- Driven end of a welded conveyor roller: it links the roller to its bearing and carries a double chain sprocket outside that bearing.
- Datum: end face of the roller's tube; plus is outward.
- Two discs in the tube hold it, from -90 to -85 and from -10 to -5 mm, each with a 21.2 mm bore.
- Bearing: 20 mm bore, inner ring from 42 to 73 mm, load centre at 55 mm.
- Sprocket: 20 mm bore with a 6 mm keyway, from 80 to 112 mm; chain rows at 84 and 108 mm.
- A guard stands at 140 mm.
- Jam: 4.5 kN chain pull on the outer row, with 110 N m.
- The journal must run true to the tube although welding pulls the roller out of line.
- 720 a year.

The jam decides the steel. The outer row pulls 53 mm from the bearing's centre: 4.5 kN x 53 mm = 238 N m, or 303 MPa in a 20 mm journal. With the torque's 70 MPa of shear it comes to about 326 MPa. S235 would bend; S355 just holds.

I start from 21 mm bright bar, which fits the discs as bought, and face and chamfer it to 211 mm. The inner 110 mm stays at 21 mm. The rest is ground to 20 mm once the roller is welded, so the extra millimetre pays for the distortion and the journal runs true to the tube.

The keyway is 32 mm long, 6 wide and 3.5 deep. It lies wholly under the sprocket, away from the bearing, where the bending peaks. The stub ends 4 mm past the sprocket, 24 mm short of the guard.

CAD program (CadQuery, mm):

```python
"""Drive stub. Its inner end lies on z = 0, 95 mm inside the end face of the roller's tube, and z points outward."""

import cadquery as cq

SMALL_KEY = (32, 6, 6, 3.5)
ROLLER_L = 940
DISC_T = 5
DISC_IN = 5
JOURNAL = 20
JOURNAL_REAR = 586
DISC_Y = (380, ROLLER_L / 2 - DISC_IN - DISC_T)  # two discs carry each stub
STUB_Y, STUB_BAR, JOURNAL_Y = DISC_Y[0] - 5, JOURNAL + 1, ROLLER_L / 2 + 15  # the journals are ground in line once the roller is welded
DRIVE_STUB_L = JOURNAL_REAR - STUB_Y
SPROCKET_Y = 566


def turned(profile):
    """Revolves a list of (diameter, z) about z."""
    points = [(d / 2, z) for d, z in profile]
    return cq.Workplane("XZ").polyline(points).close().revolve(360, (0, 0, 0), (0, 1, 0))


def keyway(key, shaft, z):
    return (
        cq.Workplane("YZ", origin=(shaft / 2 - key[3], 0, z))
        .slot2D(key[0], key[1], 90)
        .extrude(key[2])
    )


def journal(long):
    step = JOURNAL_Y - STUB_Y
    return turned([(0, 0), (STUB_BAR - 2, 0), (STUB_BAR, 1), (STUB_BAR, step), (JOURNAL, step), (JOURNAL, long - 1), (JOURNAL - 2, long), (0, long)])


stub = journal(DRIVE_STUB_L).cut(keyway(SMALL_KEY, JOURNAL, SPROCKET_Y - STUB_Y))

result = stub
```
